- Carries the lower eye of a gas spring on a spur under a desk riser's lift arm.
- Datum: the spur's inner face. The spur is a mild steel tube 15 mm wide with 1.5 mm walls and a 10 mm hole through both.
- The spring's eye is 10 mm thick with an 8.1 mm bore. Its middle lies 14 mm from the datum.
- The eye turns through about 46° as the riser moves, and must not slip off.
- Load: 1,130 N across the stud at the middle of the eye, with the spring locked.
- A sliding tray hanger passes 30 mm from the datum.
- Needed: 40,000 a year, for indoor use.

The eye sits well off the spur, so the stud is a short cantilever. It is cold headed from C10C wire, which suits 40,000 a year and welds to the spur.

A 9.9 mm spigot, 15 mm long, reaches through both walls. A 14 mm collar, 8.7 mm thick, sets the eye at its 14 mm with 0.3 mm of play on each side.

The journal is 7.95 mm. At its shoulder the lever is only 5.3 mm, so 1,130 N gives 121 MPa. At the spur's face the spigot would see 166 MPa even if the collar's weld took nothing.

A groove takes a 7 mm DIN 6799 clip, and a 0.6 mm chamfer leads the eye on. The stud ends 22.8 mm out, 7 mm short of the hanger.

The model, in CadQuery:

```python
"""Foot stud. From the spur's inner face."""

import cadquery as cq

TUBE_W = 15
RAIL_W = 25
RAIL_Y = 369.5
GAP = 5  # between an arm and its rail
LEAD_IN = 0.6
GAS_Y = 323
EYE_T = 10
GAS_PIN, EYE_PLAY, GAS_TIP, GAS_GROOVE, GAS_CLIP_T = 7.95, 0.3, 3.5, 7, 0.9  # journals with DIN 6799 7 clips
FOOT_SPIGOT = 9.9
FOOT_COLLAR = 14
RAIL_IN = RAIL_Y - RAIL_W / 2
ARM_Y = RAIL_IN - GAP - TUBE_W / 2
ARM_IN = ARM_Y - TUBE_W / 2
FOOT_COLLAR_T = ARM_IN - GAS_Y - EYE_T / 2 - EYE_PLAY


def groove(z, d, clip):
    """The groove of a DIN 6799 clip that lies on z."""
    return cq.Workplane("XY", origin=(0, 0, z)).circle(d).circle(d / 2).extrude(clip + 0.05)


def journal(z, eye):
    """The end of a gas spring's stud, from its shoulder at z."""
    clip = z + eye + 2 * EYE_PLAY
    return (
        cq.Workplane("XY", origin=(0, 0, z))
        .circle(GAS_PIN / 2)
        .extrude(clip - z + GAS_TIP)
        .faces(">Z")
        .edges()
        .chamfer(LEAD_IN)
        .cut(groove(clip, GAS_GROOVE, GAS_CLIP_T))
    )


result = (
    cq.Workplane("XY")
    .circle(FOOT_SPIGOT / 2)
    .extrude(-TUBE_W)
    .union(cq.Workplane("XY").circle(FOOT_COLLAR / 2).extrude(FOOT_COLLAR_T))
    .union(journal(FOOT_COLLAR_T, EYE_T))
)
```
